- **Job:** a fixed spindle, on which a loose gear of a toy robot's gearbox turns. One pin should suit all seven places.
- **Gear bore:** 2.15 mm.
- **Foot:** pressed in a blind 1.98 mm hole of a plastic boss. The holes are 1.6, 2.1, 2.8, 2.9 or 3.7 mm deep.
- **Gear space above the boss:** 5.3 mm at the 1.6 mm hole, 6.3 mm at the others.
- **Far end:** backed by a 2.2 mm hole in the gearbox cover. At the 3.7 mm hole, only 12.15 mm is free from the bottom of the hole to the cover's outer face.
- **Load:** at worst 14 N sideways, 4.5 mm above the boss, with the motor stalled.
- **Mesh:** module 0.5, so the pin must hardly bend.
- **Number:** 420,000 a year.

The far hole leaves the pin's knurl 0.06 mm of play on each side, so I count the pin as held at its foot alone. At 2 mm diameter, 14 N x 4.5 mm gives 63 N mm on a section of 0.785 mm³, or 80 MPa. Steel takes that and bends by about 0.003 mm. A plastic pin of this size would bend by some 0.2 mm, which matters to teeth of module 0.5.

The deepest seat sets the length: 3.7 mm of hole and 6.3 mm of gear leave 2 mm for the backing hole if the pin is 12 mm long. It then ends 0.15 mm inside the cover's face, and it reaches the backing hole at every other seat.

It is cut from cold-heading wire, and both ends get a 0.3 mm chamfer in one blow. The chamfers start it in the 1.98 mm hole without shaving the plastic.

A plain pin won't surely stay in its boss: its press is only 0.02 mm, and a hole moulded 0.02 mm wide takes all of that. So a straight knurl, 2.08 mm across and 1 mm long, is rolled on next to each chamfer. In such a hole it still has 0.08 mm of press. The knurl ends 1.3 mm from the tip, so it lies wholly in even the 1.6 mm hole and clear of the gear; it passes through the 2.15 mm bore, and the pin still goes in either way round.

CAD program (build123d, mm):

```python
"""Gear pin."""

import math
from build123d import *

CORE_DRAFT = 0.6  # ribs, bosses and bores
PIN_D, PIN_CHAMFER = 2, 0.3  # knurled pins for gears and rollers
KNURL_D, KNURL_L, KNURL_RIDGES = 2.08, 1, 24  # holds the pin in its boss; it ends short of the gear
GEAR_PIN_L = 12


def tan(degrees):
    return math.tan(math.radians(degrees))


def spot(axis, point, along):
    """A point of a sketch square to the axis; its two numbers are the other coordinates, in the order x, y, z."""
    k = "XYZ".index(axis)
    return Vector(*point[:k], along, *point[k:])


def rod(axis, centre, root, tip, d, draft=CORE_DRAFT):
    """A round boss or hole, d across at the root, which narrows toward the tip."""
    plane, length = Plane(spot(axis, centre, root), z_dir=spot(axis, (0, 0), tip - root)), abs(tip - root)
    return Solid.make_cone(d / 2, d / 2 - length * tan(draft), length, plane) if draft else Solid.make_cylinder(d / 2, length, plane)


def knurled_end(high):
    """An end of the pin, with its tip at z = 0: chamfer and straight knurl. Rolling sinks the grooves as far as it raises the ridges."""
    radii, turn = (KNURL_D / 2, PIN_D - KNURL_D / 2), math.pi / KNURL_RIDGES
    outline = [spot("Z", (radii[k % 2] * math.cos(k * turn), radii[k % 2] * math.sin(k * turn)), 0) for k in range(2 * KNURL_RIDGES)]
    return Solid.extrude(Face(Wire.make_polygon(outline)), Vector(0, 0, high)) & rod("Z", (0, 0), 0, high, PIN_D - 2 * PIN_CHAMFER, -45)


length, knurled = GEAR_PIN_L, PIN_CHAMFER + KNURL_L
end = knurled_end(knurled)

with BuildPart() as pin:
    add(rod("Z", (0, 0), knurled, length - knurled, PIN_D, 0))
    add([end, Pos(0, 0, length) * Rot(180, 0, 0) * end])

result = pin.part
```
